A return spring closes each finger of a mechanical hand, and a pin at either end holds it. The spring lies midway in a 3 mm gap between two plates. It is 2.7 mm outside, with 0.45 mm wire and hooks 1.8 mm long inside, and pulls across the pin with up to 8.4 N. Each pin is pressed into a reamed 3 mm hole in a 3 mm plate, from the face away from the gap. A link sweeps 0.8 mm off that face, and the opposite plate moves past the pin's free end. The hook must neither wander nor jam as the finger swings 10,000 times in damp and warm air. Twenty-four pins are needed a year.

The hook's place decides this pin. A groove 0.6 mm wide sits 1.5 mm above the plate, in the middle of the gap, and holds the 0.45 mm wire with 0.15 mm of play. It is cut to 1.2 mm diameter in a 1.6 mm stem. With a 1.8 mm hook the coils then begin 1.2 mm from the pin's axis, 0.4 mm clear of the stem. The hook is also 1.8 mm wide inside, and a 2 mm stem would be 0.2 mm too thick for it. Nor may the stem stay 2 mm thick below the groove: as the hook goes on, the coils come within 1 mm of the axis and would have no clearance there. At 1.6 mm throughout, the hook drops over the stem, before the opposite plate goes on, and a shoulder 0.2 mm deep still keeps it in the groove.

The stem stands 2.6 mm into the gap and leaves 0.4 mm to the moving plate. At its root the spring's 8.4 N acts on 1.7 mm, which is 14 N mm or 36 MPa; the thinner groove sees less. Stainless 303, turned from bar, is ample and does not rust.

The seat is knurled to 3.02 mm over 2.8 mm, so it stays within the plate. A head 4 mm across and 0.6 mm thick stops it on the far face, 0.2 mm clear of the link.

The part in FreeCAD (millimetres):

```python
"""Spring pin."""

import FreeCAD as App
import Part
from FreeCAD import Vector

PLATE = 3
LEAD_IN, SMALL_LEAD_IN = 0.3, 0.2
GAP = 3
SPIGOT_L = 2.8
PRESS = 0.02
RUN = 0.05
PIN_D = 3
PIN_RIM = 0.5
PIN_HEAD_T = 0.6
PIN_STEM, PIN_STEM_L, PIN_GROOVE, PIN_GROOVE_W = 1.6, 2.6, 1.2, 0.6  # the hook, 1.8 wide inside, drops over the stem


def top_circle(shape):
    circles = [e for e in shape.Edges if isinstance(e.Curve, Part.Circle)]
    return max(circles, key=lambda e: e.CenterOfMass.z)


def headed_pin(d, length):
    """A pin whose shank, if it is longer than the plate is thick, slips through the reamed hole ahead of the seat."""
    pin = Part.makeCylinder(d / 2 + PIN_RIM, PIN_HEAD_T, Vector(0, 0, -PIN_HEAD_T))
    pin = pin.fuse(Part.makeCylinder((d + PRESS) / 2, min(length, PLATE)))
    if length > PLATE:
        pin = pin.fuse(Part.makeCylinder((d - RUN) / 2, length))
    pin = pin.removeSplitter()
    return pin.makeChamfer(LEAD_IN, [top_circle(pin)])


pin = headed_pin(PIN_D, SPIGOT_L)
pin = pin.fuse(Part.makeCylinder(PIN_STEM / 2, PLATE + PIN_STEM_L)).removeSplitter()
pin = pin.makeChamfer(SMALL_LEAD_IN, [top_circle(pin)])

# takes the spring's hook
groove_base = Vector(0, 0, PLATE + GAP / 2 - PIN_GROOVE_W / 2)
groove = Part.makeCylinder(PIN_GROOVE / 2 + PIN_D, PIN_GROOVE_W, groove_base)
groove = groove.cut(Part.makeCylinder(PIN_GROOVE / 2, PIN_GROOVE_W, groove_base))
pin = pin.cut(groove).removeSplitter()

result = pin
Part.show(result)
```
